Please design the rail that the rear cover of a sheet steel cabinet is screwed to. Each cabinet has two, one on its floor and one under its roof, so we use 600 a year.

Take the cabinet's centreline and the front face of the cover as datum. The cover is 2 mm thick and lies flat against the rail. Its M4 × 8 screws sit on the centreline and 207 mm to either side, 6 mm from the floor or the roof.

Inside, the cabinet is 616 mm wide. Against each side wall an upright rail, 12 mm wide, takes two more of the cover's screws. A fuse holder stands 11 mm in front of the cover. A post 20 mm wide stands on the centreline between the two rails.

The cover weighs 2.4 kg and hangs on ten screws, so the three in one rail carry about 7 N. It comes off whenever a fuse is changed, and the threads must outlast that. Floor and roof are painted steel sheet.

The load is tiny; the threads decide this part. An M4 × 8 screw has 6 mm left behind the 2 mm cover. A bar 6 mm thick uses all of it, 6 / 0.7 = 8.5 turns, where a thread cut in 2 mm sheet would have fewer than three and soon strip.

The bar is 12 mm high, so threads on its middle line come 6 mm from floor or roof as asked, with 4 mm of steel above and below each. At 6 mm deep it stays 5 mm clear of the fuse holder.

Flat bar of S235 comes in this section, so it is only sawn to 588 mm, drilled and tapped through. It welds readily to the sheet steel of the cabinet and is painted with it, the threads plugged to keep the paint out. The length leaves 14 mm at each end, 2 mm more than the upright rails are wide. The three threads lie symmetrically, so the same rail serves floor and roof and cannot be fitted the wrong way round.

The part in CadQuery (millimetres):

```python
"""Cross rail."""

import cadquery as cq

WIDTH = 620
T = 2
RAIL_W = 12
RAIL_T = 6
RAIL_Y = (103, 310, 517)

RAIL_L = WIDTH - 2 * (T + RAIL_W + 2)
RAIL_HOLES = [(y - WIDTH / 2, 0) for y in RAIL_Y]

rail = (
    cq.Workplane("YZ")
    .rect(RAIL_L, RAIL_W)
    .extrude(-RAIL_T)
    .pushPoints(RAIL_HOLES)
    .circle(4 / 2)
    .cutBlind(-RAIL_T)
)

result = rail
```
